Forty of these a year each hold a lidar at a front corner of a driverless tractor. The lidar is 103 mm in diameter, weighs 0.93 kg and must see freely all round above its base. Taking the middle of that base as datum, it needs one 1/4-20 screw from below and two 4 mm locating pins, pressed in, 44.45 mm either side on a line across the tractor. The arm that carries it is an upright plate, 8 mm thick and 90 mm high. Its outer face stands 60 mm outboard of the datum, with M6 threads 50 and 100 mm below it. Expect rain and jolts of 10 g, and a lidar that may be swapped without new calibration.

Nothing may rise beside the lidar, so everything that holds it lies below its base. An angle of 5 mm S235, 70 mm wide, does this with one fold. The leg goes down the arm's outer face and takes two M6 screws, and the top reaches inward under the lidar to 4 mm past its edge.

The fold has a 6 mm inner radius and ends before the lidar's rim, so the base rests on flat metal. At 10 g the lidar pushes with 91 N, 60 mm from the leg. That is 5.5 N m over 292 mm³, or 19 MPa, so the shelf stays straight.

The plate's 5 mm also gives each pin a press length greater than its diameter. The two pin holes are reamed to 4 mm after laser cutting, because they set the lidar's direction each time it is swapped. The centre hole is 7 mm, so the screw only clamps. The top's two free corners are rounded to 25 mm, and the part is tumbled and powder-coated with its pin holes plugged.

CAD program (FreeCAD, mm):

```python
"""Lidar shelf."""

import FreeCAD as App
import Part
from FreeCAD import Vector
import math

SIDES = (-1, 1)  # left, right
LIDAR_D = 103
LIDAR_DOWELS = 88.9
CORNER_LIDAR = (-2985, 640, 1250)
ARM_Y = 700
ARM_Z = 1175
ARM_H = 90
ARM_PITCH = 50
LIDAR_SHELF_W = 70
BRACKET_T = 5
QUARTER = 6.35  # 1/4-20 UNC
CLEAR = {3: 3.4, 4: 4.5, 5: 5.5, 6: 6.6, QUARTER: 7, 8: 9, 10: 11, 12: 13.5, 16: 17.5, 20: 22}
UP = Vector(0, 0, 1)
RIGHT = Vector(0, 1, 0)


def bore(points, d, depth, axis):
    """Cylinders that start at points and run along axis."""
    return [Part.makeCylinder(d / 2, depth, point, axis) for point in points]


def folded(leg, drop, tip, t, r):
    """Section of folded sheet with inner radius r: the outer face runs up the leg and along the top to the tip."""
    x = -LIDAR_SHELF_W / 2
    outer = r + t
    y, z = leg + outer, -outer  # centre of the bend

    def bend(radius):
        k = radius / math.sqrt(2)
        return Part.Arc(Vector(x, y - radius, z), Vector(x, y - k, z + k), Vector(x, y, z + radius)).toShape()

    return Part.Face(Part.Wire([
        Part.makeLine(Vector(x, leg, drop), Vector(x, leg, z)),
        bend(outer),
        Part.makeLine(Vector(x, y, 0), Vector(x, tip, 0)),
        Part.makeLine(Vector(x, tip, 0), Vector(x, tip, -t)),
        Part.makeLine(Vector(x, tip, -t), Vector(x, y, -t)),
        bend(r),
        Part.makeLine(Vector(x, leg + t, z), Vector(x, leg + t, drop)),
        Part.makeLine(Vector(x, leg + t, drop), Vector(x, leg, drop)),
    ]))


leg, drop = CORNER_LIDAR[1] - ARM_Y - BRACKET_T, ARM_Z - ARM_H / 2 - CORNER_LIDAR[2]
tip = LIDAR_D / 2 + 4
ARM_HOLES = [Vector(0, leg, ARM_Z - CORNER_LIDAR[2] + s * ARM_PITCH / 2) for s in SIDES]
LIDAR_PINS = [Vector(0, s * LIDAR_DOWELS / 2, -BRACKET_T) for s in SIDES]

part = folded(leg, drop, tip, BRACKET_T, 6).extrude(Vector(LIDAR_SHELF_W, 0, 0))
corners = [
    e for e in part.Edges
    if abs(e.CenterOfMass.y - tip) < 0.001 and abs(e.BoundBox.ZLength - BRACKET_T) < 0.001
]
part = part.makeFillet(25, corners)

holes = bore(ARM_HOLES, CLEAR[6], BRACKET_T, RIGHT)
holes += bore([Vector(0, 0, -BRACKET_T)], CLEAR[QUARTER], BRACKET_T, UP)
holes += bore(LIDAR_PINS, 4, BRACKET_T, UP)

result = part.cut(holes)
Part.show(result)
```
